On a motor shaft, a lock nut clamps the rear bearing and the brake's hub in one row. This piece fills the distance between them.
- Shaft: 17 mm.
- One end bears on the inner ring of a 6203 bearing, which needs a shoulder of at least 21.2 mm; the other on a 17 x 24 shim.
- Distance: 30.6 mm. The shim sets a 0.3 mm brake gap, so the end faces must stay parallel.
- Clamping force: about 4.4 kN.
- It turns at 4,500 rpm inside the brake's fixed iron pole, bore 24 mm. The brake's permanent magnet must not lose flux through it into the shaft.
- 20,000 a year.

Magnetism settles the material: a plain steel sleeve would bridge most of the gap between pole and shaft. Stainless 304 is practically non-magnetic and strong enough.

The outside is 22 mm, which gives the bearing its shoulder and runs 1 mm clear of the pole. With a 17.05 mm bore the section is 152 mm², so 4.4 kN presses it with 29 MPa.

I turn it from tube, part it off and face the second end to length, with the faces held within 0.03 mm. Small 0.3 mm chamfers in the bore help it over the shaft's steps and keep burrs off the end faces.

The model, in CadQuery:

```python
"""Spacer."""

import cadquery as cq

FRONT_L = 38
REAR_L = 60.5
SHEET = 0.35
SHEETS = 281
END_SHEET, END_SHEETS = 1, 2  # thicker sheets at each end of the motor's stator stack: thickness, count
STACK_L = SHEETS * SHEET + 2 * END_SHEETS * END_SHEET  # the stator stack only places the parts along the motor; it cancels out of SPACER_L
X_STACK = -FRONT_L
X_REAR = X_STACK - STACK_L
X_HOUSING = X_REAR - REAR_L
REGISTER_H = 6
REAR_BEARING_DEPTH = 3  # behind the brake's seat
X_BRAKE = X_HOUSING + REGISTER_H
X_REAR_BEARING = X_BRAKE - REAR_BEARING_DEPTH
SHIM_T = 0.5
SPACER_BORE, SPACER_D, SPACER_LEAD = 17.05, 22, 0.3  # the 6203 asks for a shoulder of 21.2
BRAKE_L = 25
ARMATURE_T = 4.3
BRAKE_STROKE = 0.3
LEAF_T = 0.5
HUB_NOSE = 2
X_ARMATURE = X_BRAKE + BRAKE_L
X_BRAKE_HUB = X_ARMATURE + ARMATURE_T + BRAKE_STROKE + LEAF_T
X_GAP_SHIM = X_BRAKE_HUB - HUB_NOSE - SHIM_T
SPACER_L = X_GAP_SHIM - X_REAR_BEARING

spacer = (
    cq.Workplane("XY")
    .circle(SPACER_D / 2)
    .circle(SPACER_BORE / 2)
    .extrude(SPACER_L)
    .edges("%CIRCLE")
    .edges(cq.selectors.RadiusNthSelector(0))
    .chamfer(SPACER_LEAD)
)

result = spacer
```
